Design the swinging arm of a belt tensioner. Datum: pivot axis and the arm's front face, z = 0, engine side negative. Angles run anticlockwise; the pulley is at 180° when held back, and the arm travels from -5° to +49°.

- Pivot: tapered bushing, outer radius 26.28 at z = 0, 15° half angle, down to z -44.5. Six tapered keys, 2.5 mm wide, first at 27°, to radius 25.9 and z -11.
- Pulley: 6203 bearing (17 x 40 x 12), 55 mm out, rear face at z 7.5, clamped by an M10 x 25 screw over a 2 mm washer. Belt load 650 N at z 15.25.
- Spring: 6.5 mm wire, 55 mm mean diameter; front coil starts at z -17, its end bent outward at 1.5°. 37.6 N m and 520 N forward.
- Fixed finger: radius 34.5 to 39.8, tip at z -16; up to z -19 a brace on its inside reaches in to radius 33.6 beside the arm's rim. Flanks at 79.3° and 102°, drafted outwards towards the engine by 1.5° from z -6.5 and by 5° from z -12.5; it stops the arm both ways. A 5 mm pin, its full shank reaching down to z -27.4, against the 79.3° flank must hold the arm at 0°.
- T60 key, 8 mm deep, 60 N m.
- 100,000 a year.

Many functions at fixed places, all reachable along the pivot, suit one die casting in A380. Only the bearing stub is turned, drilled and tapped.

The stub is 16.99 mm across and ends 0.5 mm short of the bearing's front face, so the washer clamps the inner ring. At its shoulder the belt bends it by 650 N × 7.75 mm / 425 mm³ = 12 MPa.

The beam is cored from behind to walls of about 4 mm, with a 3 mm rib along its middle. A sleeve inside the coils carries most of the cast taper; the key grooves lie in front of it.

Two lugs reach back to z -22.5 and overlap the finger by 6.5 mm. The large one, with its flank at 30.3°, meets the finger after 49° and also anchors the spring's end. The small one, at 107°, meets it after -5°.

The pin's ear stands at 74.5°, so that a 5 mm pin touches the finger at 0°. The key's socket is 8.8 mm deep, in a boss raised by 2.5 mm.

CAD program (CadQuery, mm):

```python
"""Arm."""

import cadquery as cq
from math import asin, atan2, cos, degrees, radians, sin, tan

draft_a, edge_r, play = 1.5, 0.7, 0.03
cone_r = 24.75
dish_r = 20.25
cone_angle = 15
sleeve_end = -44.5
bush_wall = 1.5
bush_top = -0.5
keys, key_a, key_w, key_r, key_z = 6, 27, 2.5, 25.9, -11
bore_r = cone_r + play + bush_wall  # the spring's thrust closes this play
wire_d, coil_r, pitch, leg_z = 6.5, 27.5, 8.2, -17
whole_turns = 4
front_leg_a = 1.5
rear_leg_a = 111.5
hook_r = 10
spring_wound = 82
hook_a = degrees(asin(hook_r / (coil_r + hook_r)))
wrap = whole_turns * 360 + rear_leg_a - front_leg_a - 2 * hook_a
rear_leg_z = leg_z - pitch * wrap / 360
guide_r = coil_r - wire_d / 2 - 0.25  # collars that centre the end coils
clear_r = coil_r * wrap / (wrap - spring_wound) + wire_d / 2 + 0.6  # walls stand clear of the unwound coils
front_end = cq.Location((0, 0, leg_z), (0, 0, 1), front_leg_a + hook_a) * cq.Location((0, 0, 0), (1, 0, 0), 180)
arm_length, arm_parting, hub_r, end_r, lug_r, rim_end, rim_lip = 55, -6.5, 33, 11.5, 38.8, -22.5, 1.2
lug_a, free_lug_a, wound_lug_a, wound_lug_z, stop_draft = -9.5, 30.3, 107, -18, 5
track_r, track_off, track_a, track_z = 31.8, 0.7, 43, -12.5
beam_end, arm_wall, cells, cell_a, cell_step, cell_in, cell_out = -13, 4, 11, 120, 30, 26.4, 30.4
boss_at, boss_r, boss_h, gusset = (0, -36), 12.2, 2.5, [(0, 0), (-32.5, -20.9), (-7.3, -44.2)]
socket_a, socket_b, lobe_r, socket_depth = 13.45, 9.6, 2.4, 8.8  # ISO 10664 six-lobe socket No. 60, for a T60 key
ear_a, ear_at, ear_r, ear_face, ear_end = 74.5, 36.7, 6, -5, -14.5
pad_at, pad_a, marks_at, marks_a = 32.5, 7, 34, 143
pin_hole = 5.3
stub, flank_a = cq.Vector(-arm_length, 0, 0), 90 + degrees(asin((hub_r - end_r) / arm_length))
finger_out = 39.8
finger_tip = -16
bearing_bore = 17
bearing_w = 12
bearing_z = 7.5
screw_d = 10
stub_d = bearing_bore - 0.01  # g6, as the inner ring stands still
stub_top, shoulder_d, nose_r, thread_end = bearing_z + bearing_w - 0.5, 23, 13.5, -2


def polar(r, angle):
    return cq.Vector(r * cos(radians(angle)), r * sin(radians(angle)), 0)


def heading(a, b):
    return degrees(atan2(b.y - a.y, b.x - a.x))


def about_z(angle):
    return cq.Location((0, 0, 0), (0, 0, 1), angle)


def on_cone(r, z):
    """The point at z of the pivot's taper that has radius r at the arm's face."""
    return r + z * tan(radians(cone_angle)), z


def nearest(plan, x, y):
    """The plan's corner nearest to a point."""
    return min(plan.Vertices(), key=lambda corner: (corner.Center() - cq.Vector(x, y, 0)).Length)


def outline(*corners):
    """A polygon; a third number rounds that corner."""
    points = [cq.Vector(c[0], c[1], 0) for c in corners]
    plan = cq.Face.makeFromWires(cq.Wire.makePolygon(points, close=True))
    for x, y, radius in (c for c in corners if len(c) == 3):
        plan = plan.fillet2D(radius, [nearest(plan, x, y)])
    return plan


def disc(r, at=cq.Vector(0, 0, 0)):
    return cq.Face.makeFromWires(cq.Wire.makeCircle(r, at, cq.Vector(0, 0, 1)))


def sector(inner, outer, start, end, corner=0):
    middle = (start + end) / 2
    plan = cq.Face.makeFromWires(cq.Wire.assembleEdges([
        cq.Edge.makeThreePointArc(polar(outer, start), polar(outer, middle), polar(outer, end)),
        cq.Edge.makeLine(polar(outer, end), polar(inner, end)),
        cq.Edge.makeThreePointArc(polar(inner, end), polar(inner, middle), polar(inner, start)),
        cq.Edge.makeLine(polar(inner, start), polar(outer, start)),
    ]))
    return plan.fillet2D(corner, plan.Vertices()) if corner else plan


def merged(*plans):
    return plans[0].fuse(*plans[1:]).clean().Faces()[0]


def turned(*corners):
    """A solid of revolution about z, from (r, z) corners."""
    profile = outline(*corners).moved(cq.Location(cq.Plane.XZ()))
    return cq.Workplane(obj=cq.Solid.revolve(profile, 360.0, cq.Vector(0, 0, 0), cq.Vector(0, 0, 1)))


def rim(plan, inset, z):
    """The plan's outline at height z, moved inwards; arcs stay concentric and corners sharp."""
    edges, runs, end = plan.Edges(), [], plan.Vertices()[0].Center()
    while edges:
        edges.sort(key=lambda e: min((e.startPoint() - end).Length, (e.endPoint() - end).Length))
        edge = edges.pop(0)
        a, m, b = edge.startPoint(), edge.positionAt(0.5), edge.endPoint()
        if (a - end).Length > (b - end).Length:
            a, b = b, a
        runs.append((edge.geomType(), a, m, b))
        end = b

    inwards = 90 if sum(a.cross(m).z + m.cross(b).z for _, a, m, b in runs) > 0 else -90
    normals = []
    for _, a, m, b in runs:
        chord = heading(a, b)
        normals.append([polar(1, angle + inwards)
                        for angle in (2 * heading(a, m) - chord, chord, 2 * heading(m, b) - chord)])

    lift = cq.Vector(0, 0, z)
    corners = []
    for i, (_, a, _, _) in enumerate(runs):
        before, after = normals[i - 1][2], normals[i][0]
        corners.append(a + (before + after) * (inset / (1 + before.dot(after))) + lift)

    moved = []
    for i, (kind, _, m, _) in enumerate(runs):
        first, last = corners[i], corners[(i + 1) % len(corners)]
        if kind == "LINE":
            moved.append(cq.Edge.makeLine(first, last))
        else:
            moved.append(cq.Edge.makeThreePointArc(first, m + normals[i][1] * inset + lift, last))
    return cq.Wire.assembleEdges(moved)


def drafted(plan, start, end, angle=draft_a, rounded=0):
    """A plan drawn along z from start to end, narrowing by the draft; its far edge may be rounded."""
    inset = abs(end - start) * tan(radians(angle))
    body = cq.Workplane(obj=cq.Solid.makeLoft([rim(plan, 0, start), rim(plan, inset, end)], True))
    if rounded:
        body = body.faces(">Z" if end > start else "<Z").edges().fillet(rounded)
    return body


def spring_seat():
    """The room that leaves a ramp with a low lip under the spring's end coil."""
    inner, floor, top = guide_r - 2, -wire_d / 2, pitch
    path = cq.Wire.makeHelix(pitch, pitch * 0.9, coil_r, lefthand=True)
    section = outline((inner, floor), (clear_r - 2.3, floor), (clear_r - 1.3, floor + rim_lip), (clear_r + 0.3, floor + rim_lip, 0.8),
                      (clear_r + 0.6, top), (inner, top)).moved(cq.Location(cq.Plane.XZ()))
    return cq.Solid.sweep(section.outerWire(), [], path, True, True)


def hook_bed():
    """The room for the spring's hook. It leaves the anchor a nose that fills the hook, with a fillet at its root."""
    top, inner, outer = finger_tip + 1 - rear_leg_z, guide_r - 4, finger_out + 8
    half = wire_d / 2 + top * tan(radians(draft_a))
    knee = cq.Vector(coil_r + half, (hook_r - half) * tan(radians(45 - hook_a / 2)), 0)
    corners = (knee + polar(outer - coil_r, hook_a), polar(outer, 50), polar(inner, 50), cq.Vector(inner, -7, 0), cq.Vector(knee.x, -7, 0))
    plan = outline((knee.x, knee.y, hook_r - half), *[(c.x, c.y, 4) for c in corners])
    return drafted(plan, top, -wire_d / 2 - 0.2, rounded=2.5)


def hub_plan():
    """The arm's hub with its large lug, which is the spring's anchor and the free stop."""
    plan = merged(disc(hub_r), sector(cone_r, lug_r, lug_a, free_lug_a))
    return plan.fillet2D(1.2, plan.Vertices())


def beam_plan(inset=0):
    root, end = hub_r - inset, end_r - inset
    corners = (polar(root, flank_a), stub + polar(end, flank_a), stub + polar(end, -flank_a), polar(root, -flank_a))
    plan = merged(outline(*[(c.x, c.y) for c in corners]), disc(nose_r - inset, stub))
    return plan.fillet2D(5, [v for v in plan.Vertices() if abs(v.Center().y) > 1 and v.Center().x < -hub_r])


def face_plan():
    plan = merged(hub_plan(), beam_plan(), outline(*gusset))
    plan = merged(plan, disc(boss_r, cq.Vector(*boss_at)))
    corners = (*gusset[1:], (boss_at[0] + boss_r, boss_at[1]))
    return plan.fillet2D(5, [nearest(plan, *corner) for corner in corners])


def ear_plan():
    side = [(track_r - 6, 13), (track_r - 2.6, 13), (track_r + 0.2, ear_r + 1, 5)]
    plan = outline(*[(x, -y, *r) for x, y, *r in side], (ear_at + 27.5, 0, ear_r), *side[::-1])
    return plan.moved(about_z(ear_a))


def socket_plan(gap):
    lobes = [disc(lobe_r - gap, polar(socket_b / 2 + lobe_r, 30 + 60 * i)) for i in range(6)]
    plan = disc(socket_a / 2 + gap).cut(*lobes).clean().Faces()[0]
    return plan.fillet2D(1.5, plan.Vertices())


def track():
    """The shallow recess in the hub in which the ear stands."""
    wall, mouth = [sector(r, ear_at + 2 * ear_r, track_a, wound_lug_a + 1, 1.2).moved(cq.Location((track_off, 0, 0)))
                   for r in (track_r, track_r - 0.4)]
    return drafted(wall, 0, track_z).union(drafted(mouth, 0, -edge_r, 40))


def wound_lug_plan():
    root, crest = hub_r - 3, lug_r - 0.5
    plan = outline((root, 0), (crest, 0, 1), (crest, 2.2, 1.8), (hub_r + 1.4, 7.5, 2), (root, 10.5))
    return plan.moved(about_z(wound_lug_a))


def wound_lug():
    """The small stop lug, which rises from the beam's flank and reaches past the finger's tip."""
    slope = (
        cq.Workplane("XZ")
        .polyline([(hub_r - 0.5, 0), (lug_r, wound_lug_z), (lug_r, 0)])
        .close()
        .extrude(hub_r, both=True)
        .rotate((0, 0, 0), (0, 0, 1), flank_a)
    )
    return (
        drafted(wound_lug_plan(), track_z, -1)
        .union(drafted(wound_lug_plan(), track_z, rim_end, stop_draft))
        .cut(slope)
    )


def bush_keys():
    """The tapered ribs that wedge in the arm's grooves, so that the bushing turns with it."""
    side = key_w / 2
    key = drafted(outline((dish_r, -side), (key_r, -side), (key_r, side), (dish_r, side)), bush_top, key_z, 3)
    return [key.rotate((0, 0, 0), (0, 0, 1), key_a + i * 360 / keys) for i in range(keys)]


def arm_cores():
    """The pockets that keep the walls of beam and hub even; those behind the socket end a wall short of it."""
    left, right, half = stub.x - arm_length / 2, stub.x + arm_length / 2, (arm_wall - 1) / 2
    rib = outline((left, -half), (right, -half), (right, half), (left, half))
    beam = beam_plan(arm_wall).cut(disc(hub_r + 0.5), disc(nose_r - 2, stub), rib).clean()
    cores = [drafted(face.fillet2D(1.6, face.Vertices()), beam_end, -arm_wall, 3, edge_r) for face in beam.Faces()]
    boss = cq.Vertex.makeVertex(*boss_at, 0)
    for i in range(cells):
        face = sector(cell_in, cell_out, 1, cell_step - 7, 1.7).moved(about_z(cell_a + i * cell_step))
        front = boss_h - socket_depth if face.distance(boss) < boss_r else -0.5
        cores.append(drafted(face, rim_end, front - arm_wall, 2, edge_r))
    return cores


def arm_body():
    """What stays as cast of the arm."""
    # rim with both lugs, the spring's ramp and the bed of its hook
    arm = drafted(hub_plan(), arm_parting, rim_end, rounded=edge_r).union(wound_lug())
    arm = arm.cut(cq.Workplane(obj=spring_seat().moved(front_end)))
    arm = arm.cut(cq.Workplane(obj=hook_bed().val().moved(front_end)))

    # face, beam and ejector pads
    arm = arm.union(drafted(face_plan(), arm_parting, 0, rounded=edge_r))
    arm = arm.union(drafted(merged(hub_plan(), beam_plan()), arm_parting, beam_end, rounded=edge_r))
    arm = arm.union(turned((0, 0), (3.8, 0), (3.1, 0.5), (0, 0.5)).translate(polar(pad_at, pad_a)))
    for angle in (marks_a, -marks_a):
        arm = arm.union(turned((0, 0), (2.5, 0), (2.3, 0.2), (0, 0.2)).translate(polar(marks_at, angle)))

    # boss, and the release socket with its lead-in
    boss = cq.Vector(*boss_at)
    back = boss_h - socket_depth - 2.7
    arm = (
        arm
        .union(turned((0, back), (boss_r - 3, back, 2), (boss_r - 0.2, back + 4), (boss_r - 0.4, boss_h, edge_r), (0, boss_h))
               .translate(boss))
        .union(turned((0, 0), (boss_r - 0.7, 0), (boss_r - 3.5, 1.7), (0, 1.7))
               .translate(boss + cq.Vector(-1, 3, 0)))  # blend into the face
        .cut(drafted(socket_plan(0.25), boss_h, boss_h - socket_depth).translate(boss))
        .cut(turned((0, boss_h - 4), (socket_a / 2 + 1.6, boss_h), (0, boss_h)).translate(boss))
    )

    # ear with the lock pin's hole
    arm = arm.cut(track())
    for z in (ear_face, ear_end):
        arm = arm.union(drafted(ear_plan(), track_z, z, rounded=edge_r))
    arm = arm.cut(
        turned((0, ear_end), (pin_hole / 2 + 0.07, ear_end), (pin_hole / 2, track_z), (pin_hole / 2 + 0.2, ear_face), (0, ear_face))
        .translate(polar(ear_at, ear_a))
    )

    # sleeve inside the coils, pockets, and the tapered bore with key grooves
    arm = arm.union(turned((0, beam_end), (0, sleeve_end), (*on_cone(bore_r + 3, sleeve_end), 1), (guide_r - 0.1, rim_end - 0.5, 3),
                           (guide_r + 0.1, leg_z + 1, 3), (guide_r + 2.5, beam_end)))
    arm = arm.cut(turned((0, sleeve_end), on_cone(bore_r, sleeve_end), (bore_r, 0), (bore_r + 0.2, boss_h), (0, boss_h)))
    for core in [*arm_cores(), *bush_keys()]:
        arm = arm.cut(core)

    # the bearing's shoulder, cored from behind, and the pad at which the gate is trimmed
    return (
        arm
        .union(turned((0, -1), (shoulder_d / 2 + 0.3, -1), (shoulder_d / 2, bearing_z), (0, bearing_z)).translate(stub))
        .cut(turned((0, beam_end), (screw_d / 2 + 2.2, beam_end), (screw_d / 2 + 1.5, thread_end, 1), (0, thread_end)).translate(stub))
        .union(cq.Workplane("XY", origin=(stub.x + 0.7 - nose_r, 0, arm_parting)).box(2, 7, 2.4))
    )


r = stub_d / 2
# seat of the 6203's inner ring, tapped M10
seat = turned((0, 0), (r + 1, bearing_z), (r, bearing_z, 0.4), (r, stub_top - 0.5), (r - 0.5, stub_top), (0, stub_top))
thread = cq.Workplane("XY", origin=(stub.x, 0, 0)).circle(screw_d / 2).extrude(stub_top, both=True)

result = arm_body().union(seat.translate(stub)).cut(thread)
```
